Two bow handles stand on the tail of a rental sweeper. The tail is a polyethylene wall only 5 mm thick, and hirers will lift the machine by these handles. Your part goes on the wall's inner side and keeps it from tearing or buckling.

Datum is the middle of the handle's foot. The foot is 5 mm steel, 80 mm wide and 104 mm high, on the outside. Four M6 × 16 screws come through foot and wall at ±28 mm across and ±34 mm up and down. Once the machine is built, a spanner reaches the inner side only with the tail's cover off, by feel past the edge of its opening, or with a side panel off, at arm's length. Toward the machine's middle there is room for 46 mm; upward the flat wall ends after 44 mm, where the tail rounds into the roof, and downward it runs on for nearly 390 mm.

Worst case: 500 N upward on one handle, 162 mm out from the wall. Damp inside; 240 a year.

Lifting turns the handle's foot so that its lower end pulls outward. The moment is 500 × 0.162 = 81 N·m. A backing no taller than the foot would press it into a short patch of soft wall.

This plate has a tail that reaches 230 mm down. From the upper screws to the tail's end is 264 mm, so the wall there takes only 81 / 0.264 = 307 N.

The plate bends most at the lower screws: 307 × 196 / 408 = 147 MPa with 6 mm of thickness, against 235 for S235. From there the moment fades, so the tail narrows from 80 to 44 mm.

The four holes are tapped, so that no nut has to be held in there. The screws have 16 - 5 - 5 = 6 mm left, the full plate. It is laser-cut and zinc-plated.

The model, in CadQuery:

```python
"""Handle backing."""

from math import atan2, cos, sin, tan
import cadquery as cq

HANDLE_FOOT = (80, 104, 5)
HANDLE_BOLTS = [(u, v) for u in (-28, 28) for v in (-34, 34)]

half = HANDLE_FOOT[0] / 2

# The sides bend slightly at y = -50, rounded with a 30 mm radius
bend = atan2(half - 22, 230 - 50)
t = 30 * tan(bend / 2)
x_bend, y_bend = half - t * sin(bend), -50 - t * cos(bend)

part = (
    cq.Workplane("XY")
    .moveTo(-22, -230)
    .lineTo(22, -230)
    .lineTo(x_bend, y_bend)
    .tangentArcPoint((half, -50 + t), relative=False)
    .lineTo(half, 44)
    .lineTo(-half, 44)
    .lineTo(-half, -50 + t)
    .tangentArcPoint((-x_bend, y_bend), relative=False)
    .close()
    .extrude(6)
)
part = part.edges("|Z and <Y").fillet(15)
part = part.edges("|Z and >Y").fillet(8)
part = part.faces(">Z").workplane(origin=(0, 0, 0)).pushPoints(HANDLE_BOLTS).hole(6)

result = part
```
